- Joins the damper bars of a four-pole rotor electrically at one end, within each pole and from pole to pole. The currents in them calm the rotor when the load jumps or is uneven.
- Datum: the shaft's axis and the end face of the rotor core.
- Bars: 16 aluminium rods of 8 mm, on a circle of 276 mm, at 7° and 21° to each side of every pole's middle. They stand 6 mm out of the core.
- Pole: body 100 mm wide; shoe 162 mm wide, from 118 mm off the axis to radius 148 mm.
- A field coil surrounds each pole's body. It passes 6 mm from the end face, and its inside corners are rounded with 6 mm.
- The shaft is 100 mm thick at one end of the core and 90 mm at the other.
- 1,500 rpm, hot.
- 800 a year.

One flat plate in the shape of the whole four-armed rotor joins all 16 bars, with no links between poles that could work loose. It is laser-cut from aluminium 1350, which conducts well and can be welded to the aluminium bars.

- **Thickness 3 mm:** it takes half of the 6 mm between core and coil.
- **Arms 96 mm wide:** at the pole's full 100 mm their edges would touch the coil's rounded corners. This way they clear them by about 1 mm.
- **Bore 104 mm:** it passes the thicker shaft with 2 mm all round, so the same plate fits both ends. In the corners between the arms 17 x 3 mm remain, as much as one bar.
- **Holes 8.2 mm:** the bars slip through and are welded outside.

At 23 m/s on the rim, each arm pulls outward with about 200 N. In the narrow corners between the arms that is only about 2.8 MPa on average.

The part in CadQuery (millimetres):

```python
"""Damper plate."""

import math
import cadquery as cq

STATOR_BORE = 300
AIR_GAP = 2
POLE_W = 100
SHOE_W = 162
SHOE_UNDER = 118
SHAFT_COLLAR = 100
DAMPER_D, DAMPER_CIRCLE, DAMPER_ANGLES, DAMPER_T = 8, 276, (-21, -7, 7, 21), 3


def polar(r, angle):
    return r * math.cos(math.radians(angle)), r * math.sin(math.radians(angle))


DAMPER_BARS = [polar(DAMPER_CIRCLE / 2, 90 * k + angle) for k in range(4) for angle in DAMPER_ANGLES]


def four_poles(bore, body, thickness):
    r, w, shoe = STATOR_BORE / 2 - AIR_GAP, body / 2, SHOE_W / 2
    poles = (
        cq.Workplane("ZX")
        .circle(r)
        .circle(bore / 2)
        .pushPoints(DAMPER_BARS)
        .circle((DAMPER_D + 0.2) / 2)
        .extrude(thickness)
    )
    gap = (
        cq.Workplane("ZX")
        .polyline([(w, w), (SHOE_UNDER, w), (SHOE_UNDER, shoe), (r, shoe), (shoe, r), (shoe, SHOE_UNDER), (w, SHOE_UNDER)])
        .close()
        .extrude(thickness)
        .edges(cq.selectors.NearestToPointSelector((w, thickness / 2, w)))
        .fillet(3)
    )
    for k in range(4):
        poles = poles.cut(gap.rotate((0, 0, 0), (0, 1, 0), 90 * k))
    return poles


def make_damper_plate():
    """Shorts the damper bars at one end of the poles."""
    return four_poles(SHAFT_COLLAR + 4, POLE_W - 4, DAMPER_T)


result = make_damper_plate()
```
